Please design a hand covering for a steel valve lever. The user snaps the lever open with a gloved, often wet or oily hand, pulling sideways with up to 150 N.

The lever is a strip 19 mm wide and 3.42 mm thick. Measured from its pivot, it rises at 40 degrees from 19 to 36 mm, then at 10 degrees to a rounded end at 119 mm. Its edges are tumbled and it is zinc plated. The first 22 mm must stay bare, as stops and a nut work there.

Fingers pass between the lever and a barrel, so add no more than 4 mm underneath. The covering must not slide off or turn. It lives outdoors. We need 4,000 a year.

The pull bears on the strip's narrow edge, so the covering has to widen and round that edge. I mould soft PVC straight onto the lever. It grips the steel all round, and the mould keeps the wall at 1.5 mm, and still 1.3 over the strip's edges, where a dipped coat would run thin.

The outside becomes 22 mm wide and 6.4 mm thick, with its long edges rounded by 2 mm for the palm. Underneath it adds only 1.5 mm.

The covering starts 26 mm from the pivot, part way up the steep section. The bend at 36 mm is therefore inside it and helps to keep it from sliding off. The far end is closed over the lever's rounded tip. The mould parts along the lever's middle, so both halves draw off freely in spite of the bends.

CAD program (OpenSCAD, mm):

```openscad
/* Grip. */

$fn = 96;

EDGE = 0.5;  // the tip's corner radius is so much less than half the width
STRAP_T = 3.42;  // the lever's strip, 10 gauge
STRAP_R = 3.5;  // its inner bend radius
ARM_W = 19;
HEAD_L = 19;
RAMP_L = 22;
ARM_L = 84;
RAMP_ANGLE = 40;  // rise of the arm
ARM_ANGLE = 10;
GRIP_X = 26;
GRIP_WALL = 1.5;
GRIP_EDGE = 2;

eps = 0.01;

function polar(length, angle) = [length * cos(angle), 0, length * sin(angle)];

// Cross-section of the strip, thickness along x
module section(thickness, width, rim) {
    offset(r = rim) offset(delta = -rim)
        square([thickness, width], center = true);
}

// Straight piece of the strip along +x
module straight(length, thickness, width, rim) {
    rotate([0, 90, 0])
        linear_extrude(length)
            section(thickness, width, rim);
}

// Disc with rounded rims, for the corners of the tip
module corner(radius, thickness, rim) {
    rotate_extrude()
        intersection() {
            rotate(90) section(thickness, 2 * radius, rim);
            translate([0, -thickness]) square([2 * radius, 2 * thickness]);
        }
}

// The lever's bent strip from the knee to its rounded tip
module arm_strip(thickness, radius, width, beyond = 0, rim = 0) {
    // Corners of the middle line
    knee = [HEAD_L, 0, STRAP_T / 2];
    elbow = knee + polar(RAMP_L, RAMP_ANGLE);

    // The bend's axis lies below the elbow, on the mitre
    half_bend = (RAMP_ANGLE - ARM_ANGLE) / 2;
    middle_r = radius + thickness / 2;
    mitre = polar(middle_r / cos(half_bend), (RAMP_ANGLE + ARM_ANGLE) / 2 + 90);
    setback = middle_r * tan(half_bend);

    ramp_l = RAMP_L - setback;
    arm_l = ARM_L + beyond - setback;
    tip_r = width / 2 - EDGE;

    translate(elbow - mitre) {
        // Ramp
        rotate([0, -RAMP_ANGLE, 0])
            translate([-ramp_l, 0, middle_r])
                straight(ramp_l + eps, thickness, width, rim);

        // Bend
        rotate([90, 0, 0])
            rotate(ARM_ANGLE + 90)
                rotate_extrude(angle = RAMP_ANGLE - ARM_ANGLE)
                    translate([middle_r, 0])
                        section(thickness, width, rim);

        // Arm with its rounded tip
        rotate([0, -ARM_ANGLE, 0])
            translate([0, 0, middle_r])
                hull() {
                    translate([-eps, 0, 0])
                        straight(eps, thickness, width, rim);
                    for (y = [-EDGE, EDGE])
                        translate([arm_l - tip_r, y, 0])
                            corner(tip_r, thickness, rim);
                }
    }
}

module grip_outside() {
    difference() {
        arm_strip(STRAP_T + 2 * GRIP_WALL, STRAP_R - GRIP_WALL,
                  ARM_W + 2 * GRIP_WALL, GRIP_WALL, GRIP_EDGE);
        translate([GRIP_X - 100, -50, -50]) cube(100);
    }
}

difference() {
    grip_outside();
    arm_strip(STRAP_T, STRAP_R, ARM_W);
}
```
